Each roller of a floor cleaner is a tube that must be driven at one end and come off by hand for cleaning. This part closes the driven end.
- Tube: ABS, 13 mm bore, 16 mm outside, with a rubber skin 19 mm in diameter. The part is bonded in, and the tube's end must seat square.
- Drive: a steel hexagon on the drive shaft, 7 mm across flats, which reaches 5.5 mm into the roller from its outer face.
- For removal the far end swings down, so the roller must tilt 4° on the hexagon and then pull off.
- Torque 0.12 N m, 0.3 N m when hair jams the roller; 1,200 rpm.
- Length added outside the tube: at most 2 mm.
- 600,000 a year.

A tight hexagon socket would not tilt, and a loose one would rattle. The socket therefore grips only at a waist, 7.3 mm across flats and 3 mm long, and flares by 10° toward both ends. With 0.3 mm of play over 3 mm, the roller can tilt about 5°.

At 0.3 N m each of the six corners presses on its flat with roughly 29 N, because with this play the push acts only 1.7 mm off the axis. ABS stands that even on the short waist: at 40 MPa a strip 0.24 mm wide along each corner carries it. ABS also bonds to the tube with the same adhesive.

The spigot is 12.94 mm in diameter, which leaves a thin film of glue, and its last 3.5 mm taper as a lead-in. A rim 21 mm across and 1.5 mm thick covers the ends of tube and skin. A round relief at the spigot's root lets the tube sit flat on the rim.

The socket runs right through, so a simple two-part injection mould forms it from both ends.

The model, in OpenSCAD:

```openscad
// Drive plug. Its socket grips the drive shaft's hexagon with a waist and flares to both ends, so that the roller's far end can swing down and the roller pulls off.

$fn = 96;

GLUE = 0.06;
STUB_AF = 7;
CORE_BORE = 13;
SKIN_D = 19;
PLUG_L = 8;
PLUG_RIM = 1.5;

socket = STUB_AF + 0.3;
flare = 1.2;
waist = 4.2;
angle = 10;

eps = 0.01;

function polar(r, angle, centre = [0, 0]) = centre + r * [cos(angle), sin(angle)];

// What one wall loses to draft over that length.
function taper(length, draft) = length * tan(draft);

// The radius to a hexagon's corners.
function corner(across_flats) = across_flats / sqrt(3);

// A round relief at the spigot's root lets the tube seat on the rim.
module plug_body() {
    r = (CORE_BORE - GLUE) / 2;
    relief = 0.4;
    rotate_extrude()
        polygon([
            [0, 0],
            [SKIN_D / 2 + 1, 0],
            [SKIN_D / 2 + 1, PLUG_RIM],
            for (a = [0:-7.5:-180]) polar(relief, a, [r + relief, PLUG_RIM]),
            [r, PLUG_RIM + 3],
            [r - taper(PLUG_L - PLUG_RIM - 3, 2), PLUG_L],
            [0, PLUG_L]
        ]);
}

// The hexagon is straight from flare to waist and widens from there to both mouths.
module plug_socket() {
    bottom = -eps;
    top = PLUG_L + eps;
    rotate_extrude($fn = 6)
        polygon([
            [0, bottom],
            [corner(socket + 2 * taper(flare - bottom, angle)), bottom],
            [corner(socket), flare],
            [corner(socket), waist],
            [corner(socket + 2 * taper(top - waist, angle)), top],
            [0, top]
        ]);
}

difference() {
    plug_body();
    plug_socket();
}
```
